A toothed belt 15 mm wide must not wander off its pulley, so a guide ring is needed on each side, 2,000 a year in all. The pulley's teeth are 16 mm wide and 94.4 mm across, and the belt's back runs at 97.8 mm; beside the teeth, on the same axis, is a spigot 83 mm across with a thin lip that is rolled outward to 84.4 mm, 1 mm from the end of the teeth. Fixed screw heads stand 4.5 mm from the teeth on one side. The ring carries only the light side push of the belt, in dry dust.

The side push is small, so 1 mm sheet is enough, and it fits under the rolled lip. The ring is laser-cut from aluminium 5052, which takes forming well, and its rim is flared in a press.

The bore is 83.2 mm, an easy fit on the spigot, and the lip overlaps the ring by 0.6 mm all round. The outside is 99 mm, 0.6 mm in radius above the belt's back, so the belt can't ride over it easily.

The last 2.5 mm of the rim lean outward by 0.5 mm. A belt that comes in slightly to one side is led in and doesn't catch on a sharp edge. With the flare the ring stands 1.5 mm from the teeth, well clear of the screw heads. Both sides of the pulley use the same ring, turned over.

The part in CadQuery (millimetres):

```python
"""Large flange."""

import cadquery as cq

GUIDE_T, GUIDE_FLARE, GUIDE_RIM = 1, 0.5, 2.5  # the flanges that guide the belt
LARGE_GUIDE = (83, 99)


def guide_face(bore, outside):
    """The side of a pulley flange that faces the belt, as (radius, z)."""
    return [(bore / 2 + 0.1, 0), (outside / 2 - GUIDE_RIM, 0), (outside / 2, GUIDE_FLARE)]


def make_pulley_flange(bore, outside):
    face = guide_face(bore, outside)
    return (
        cq.Workplane("XZ")
        .polyline(face + [(r, z + GUIDE_T) for r, z in reversed(face)])
        .close()
        .revolve(360, (0, 0, 0), (0, 1, 0))
    )


result = make_pulley_flange(*LARGE_GUIDE)
```
